Needed: the skin of a rudder for an indoor aircraft of 16 g. Heights count from the boom's axis, depths aft from the upright hinge axis.

- Carrier: a hinge rod, 0.8 mm thick, turning 25° each way. Thin carbon ribs are cut to its outline afterwards.
- Area: at least 8 cm².
- Below, a control horn on the rod reaches up to 4.85 mm.
- Above, a fixed bearing surrounds the rod from 52.5 to 56.7 mm high and reaches 1.3 mm from the hinge axis at its corners.
- The elevator hinges 2.0 mm below the boom's axis, at the same place fore and aft. It is 19.6 mm deep, rises 20°, and must never touch the rudder.
- Torque available: 0.21 mN m.
- 20 a year, for still air indoors.

Polyester film, 23 micron thick and laser cut, keeps 9 cm² of rudder to about 0.03 g. It is glued flat against rod and ribs, so the cut outline is the finished shape.

The front edge runs on the rod from 5 to 52.2 mm high, just clear of horn and bearing. Along it the film reaches 0.4 mm ahead of the hinge axis, to cover the side of the rod with glue.

Beside the bearing the edge steps back to 1.6 mm. It can then swing past corners that reach 1.3 mm, and the rudder gains height above the bearing instead of ending under it. From there it rises to a point 64 mm high and 20.6 mm aft.

The lower edge climbs from the horn to a heel 11 mm high and 15.2 mm aft. The raised elevator is 15.2 × tan 20° - 2 = 3.5 mm high there, which leaves about 7 mm between the two.

The part in build123d (millimetres):

```python
"""Rudder film, laid on its side: x points down from the boom's axis, so heights are negative, and y aft from the hinge axis."""

from build123d import *

TAIL_ROD_D = 0.8
FILM_T = 0.023
FILM_GLUE = 0.02
FIN_TOP = 54.3
TIP_SOCKET = 1.8
RUDDER_FOOT = 5
RUDDER_HEEL = (11, 15.2)
RUDDER_PEAK = (64, 20.6)
RUDDER_NOSE = (56.6, 1.6)


def mirrored(points):
    return [(-p[0], *p[1:]) for p in points]


def outline(corners):
    """A face through corners (x, y) or (x, y, radius)."""
    points = [c[:2] for c in corners]
    clockwise = sum((b[0] - a[0]) * (b[1] + a[1]) for a, b in zip(points, points[1:] + points[:1])) > 0
    with BuildSketch() as sketch:
        Polygon(*(points[::-1] if clockwise else points), align=None)
        for x, y, radius in (c for c in corners if len(c) == 3):
            fillet(sketch.vertices().sort_by_distance((x, y, 0))[0], radius)
    return sketch.sketch


def hems(shape):
    """From and to of each edge of a film's outline that lies along its rod."""
    boxes = [edge.bounding_box() for edge in shape.edges()]
    return sorted((b.min.X, b.max.X) for b in boxes if b.max.Y < 1e-4)


def with_tabs(shape, width):
    with BuildSketch() as sketch:
        add(shape)
        for start, end in hems(shape):
            with Locations((start, 0)):
                Rectangle(end - start, width, align=(Align.MIN, Align.MAX))
    return sketch.sketch


FIN_HEM_TO = FIN_TOP - TIP_SOCKET - 0.3


def rudder_outline():
    return outline(mirrored([(RUDDER_FOOT, 0), (FIN_HEM_TO, 0), (FIN_HEM_TO, RUDDER_NOSE[1]), RUDDER_NOSE, RUDDER_PEAK, RUDDER_HEEL]))


shape = rudder_outline()

with BuildPart() as part:
    with BuildSketch(Plane.XY.offset(-TAIL_ROD_D / 2 - FILM_GLUE)):
        add(with_tabs(shape, TAIL_ROD_D / 2))
    extrude(amount=-FILM_T)

result = part.part
```
